When a robot overruns its turn, a dog drives a steel slide along a trench in the iron base, and this part stops the slide from tipping out, against up to 58 kN of lift at one end of the slide. Take x = 0 at the slide's outer edge, x toward the robot's upright axis at x = 334, y = 0, and heights from a milled pad that spans x = -52 to -2 and y = -22 to 78, with 31 mm of iron under it. The slide's ledge lies 2 mm below the pad from x = 0 to 19, where a wall rises; the slide travels along y, and the dog sweeps a radius of 318 mm about the axis, as low as 16 mm above the pad. The yearly need is 1,500.

This is a clamp plate: it sits on the pad and overhangs the ledge. I plasma-cut it from 25.4 mm S235 plate, 63 by 96 mm, and drill three 13.5 mm holes for M12 screws in a row at x = -16.

The overhang reaches x = 13. That covers 13 mm of the ledge, stays 6 mm off the slide's wall and leaves 3 mm to the sweeping dog, which comes down lower than the plate's top.

The lift acts about 22.5 mm ahead of the screws. Across the three holes the plate has 55.5 mm of width left, so the bending stress averages 58,000 × 22.5 / (55.5 × 25.4² / 6) = 219 MPa. At the slide's lifted end it is higher and may pass yield. I accept that for a stop that happens only in an overrun, but it has to be tested. The plate reaches 34 mm behind the screws, and this heel keeps their pull to about 32 kN each on average. The 2 mm gap lets the slide run free in normal use.

CAD program (build123d, mm):

```python
"""Stop keeper.

Here x = 0 is the robot's upright axis: add 334 to get the brief's x. y is the brief's, and z = 0 is the plate's underside, which lies on the pad.
"""

import math
from collections import namedtuple
from dataclasses import dataclass, replace
from build123d import *

PITCH = {3: 0.5, 4: 0.7, 5: 0.8, 6: 1, 8: 1.25, 10: 1.5, 12: 1.75, 16: 2, 20: 2.5}
TAP_DRILL = {3: 2.5, 4: 3.3, 5: 4.2, 6: 5, 8: 6.8, 10: 8.5, 12: 10.2, 16: 14, 20: 17.5}
CLEARANCE = {3: 3.4, 4: 4.5, 5: 5.5, 6: 6.6, 8: 9, 10: 11, 12: 13.5, 16: 17.5, 20: 24}
COUNTERBORE = {4: 8, 5: 10, 6: 11, 8: 15, 10: 18, 12: 20, 16: 26, 20: 40}
SUNK_HEAD = 2.24  # ISO 10642 head, in thread diameters


def level(z, x=0, y=0, way=1):
    """A plane that faces up (way 1) or down (-1)."""
    return Plane((x, y, z), (1, 0, 0), (0, 0, way))


def grid(us, vs):
    return [(u, v) for u in us for v in vs]


def rect(u0, u1, v0, v1, r=0):
    return [(u0, v0, r), (u1, v0, r), (u1, v1, r), (u0, v1, r)]


def outline(corners, plane=Plane.XY):
    """A sketch through corners (u, v), or (u, v, radius) where they are rounded."""
    spots, bends = [Vector(c[0], c[1]) for c in corners], []
    for k, (corner, at) in enumerate(zip(corners, spots)):
        r = corner[2] if len(corner) > 2 else 0
        if not r:
            bends.append([at])
            continue
        back, on = (spots[k - 1] - at).normalized(), (spots[(k + 1) % len(spots)] - at).normalized()
        half = math.acos(back.dot(on)) / 2
        bends.append([at + back * (r / math.tan(half)), at + (back + on).normalized() * (r / math.sin(half) - r), at + on * (r / math.tan(half))])
    edges = []
    for bend, following in zip(bends, bends[1:] + bends[:1]):
        if len(bend) == 3:
            edges.append(Edge.make_three_point_arc(*bend))
        if (following[0] - bend[-1]).length > 1e-6:
            edges.append(Edge.make_line(bend[-1], following[0]))
    return plane * Face(Wire(edges))


def prism(corners, plane, height, mode=Mode.ADD):
    """An outline extruded along its plane's normal."""
    return extrude(outline(corners, plane), amount=abs(height), dir=plane.z_dir * math.copysign(1, height), mode=mode)


Drill = namedtuple("Drill", "plane d depth tap thread flat sink reamed", defaults=(0, 0, False, 0, False))


def moved_to(plane, spot, height=0):
    return Plane(plane.from_local_coords((*spot, height)), plane.x_dir, plane.z_dir)


def tap_holes(plane, spots, size, thread, through=False):
    return [Drill(moved_to(plane, s), TAP_DRILL[size], thread + (4 if through else 2) * PITCH[size], size, thread + 2 * PITCH[size] * through) for s in spots]


@dataclass(frozen=True)
class Bolts:
    """A screwed joint. The plane is its face and looks toward the heads, which sit grip above it, sunk so deep."""
    plane: Plane
    spots: list
    size: int
    length: float
    grip: float
    sunk: float = 0
    countersunk: bool = False

    def on(self, plane):
        return replace(self, plane=plane)

    def heads(self):
        return [moved_to(self.plane, s, self.grip) for s in self.spots]

    def clear(self):
        bores = [Drill(p.offset(self.sunk), COUNTERBORE[self.size], self.sunk, flat=True) for p in self.heads() if self.sunk]
        return bores + [Drill(p, CLEARANCE[self.size], self.grip + 0.2, sink=SUNK_HEAD * self.size * self.countersunk) for p in self.heads()]

    def tapped(self, through=0):
        return tap_holes(self.plane, self.spots, self.size, through or math.ceil(self.length - self.grip + 1.5 * PITCH[self.size]), bool(through))


def drill(holes):
    """Drills, countersinks and taps."""
    def tool(h):
        r, mouth = h.d / 2, (h.tap or h.d) / 2
        profile = [(0, 0), (h.sink / 2, 0), (mouth, mouth - h.sink / 2)] if h.sink else [(0, 0), (mouth, 0)]
        profile += [(mouth, -h.thread), (r, -h.thread)] if h.tap else []
        profile += [(r, -h.depth), (0, -h.depth - (0 if h.flat else r / math.tan(math.radians(59))))]
        return h.plane * Solid.revolve(outline(profile, Plane.XZ), 360, Axis.Z)
    for flat in (True, False):
        if tools := [tool(h) for h in holes if h.flat == flat]:
            add(tools, mode=Mode.SUBTRACT)


BASE_H = 190
LUG_T = 24
SLIDE_X = (-334, -291)
STOP_Z = BASE_H + 1
KEEPER, KEEPER_T = rect(-384, SLIDE_X[1] - LUG_T - 6, -20, 76, 4), 25.4  # it holds the slide down
KEEPER_BOLTS = Bolts(level(STOP_Z), grid([-350], (-4, 28, 60)), 12, 45, KEEPER_T)
KEEPER_HOLES = KEEPER_BOLTS.on(Plane.XY).clear()

with BuildPart() as keeper:
    prism(KEEPER, Plane.XY, KEEPER_T)
    drill(KEEPER_HOLES)

result = keeper.part
```
